Two of these sit in a robot vacuum's floor roller and beat dirt out of rugs.

- Roller: turns at 1,300 rpm, axis 20 mm above the floor, in a tunnel of 22.2 mm radius.
- Core: 20 mm across, 153.8 mm long, with straight undercut slots. From the axis, a slot is 2.4 mm wide between radius 10 and 8.5, then widens to 4 mm at its bottom, at radius 6.
- The piece slides in from one end; flanges then close both ends of the slot.
- On hard floors it must pass without rubbing; bristles beside it sweep there. On rugs it must reach the pile and give way to cords and fringes.
- Dust, hair, dry rooms.
- 400,000 a year.

The section is the same from end to end, so this is an extrusion cut to 153.8 mm, the length of the core. EPDM bends over a cord and springs back.

The foot copies the slot with a little air: 2.34 mm at the neck and 3.92 mm at the bottom. The air is not certain: extruded rubber holds such widths only to about 0.2 mm, so a neck can come out at 2.54 mm, too wide for the slot. The blade is therefore pulled in by its leading end, with soapy water, and not pushed: stretched by an eighth, such a neck thins to 2.4 mm. The undercut holds it against the spin. The flanges stop it endways, so it needs no glue.

Outside the core the blade keeps its 2.34 mm to radius 11, then tapers to 1 mm at the tip. It is stiff at the root, where it bends most, and soft where it strikes. The tip ends at radius 18.5: 1.5 mm above a hard floor, within reach of any pile that stands higher, and 3.7 mm clear of the tunnel.

A gap of 0.5 mm would be too little. The blade's height of 12.5 mm can come out about 0.5 mm over, and the spin can draw a slim foot 0.4 mm outward in its slot, so a tip drawn at radius 19.5 could reach 20.4 and rub on a hard floor. From radius 18.5 it reaches 19.4, which leaves 0.6 mm at worst for play in the roller's bearings.

The model, in CadQuery:

```python
"""Roller blade."""

import cadquery as cq

ROLLER_D = 40
CORE_D = 20
CORE_ENDS = (-79.8, 74)
SLOT_MOUTH = 2.4
SLOT_FOOT = 4
SLOT_DEPTH = 4

CORE_R = CORE_D / 2
DOVETAIL = [
    (CORE_R - 1.5, SLOT_MOUTH / 2 - 0.03),
    (CORE_R - SLOT_DEPTH + 0.03, SLOT_FOOT / 2 - 0.04),
    (CORE_R - SLOT_DEPTH + 0.03, 0.04 - SLOT_FOOT / 2),
    (CORE_R - 1.5, 0.03 - SLOT_MOUTH / 2),
]
BLADE_SECTION = DOVETAIL + [
    (CORE_R + 1, 0.03 - SLOT_MOUTH / 2),
    (ROLLER_D / 2 - 1.5, -0.5),
    (ROLLER_D / 2 - 1.5, 0.5),
    (CORE_R + 1, SLOT_MOUTH / 2 - 0.03),
]  # 1.5 off a hard floor, of which scatter and spin can take 0.9


def make_roller_blade():
    z0, z1 = CORE_ENDS
    return cq.Workplane("XY", origin=(0, 0, z0)).polyline(BLADE_SECTION).close().extrude(z1 - z0)


result = make_roller_blade()
```
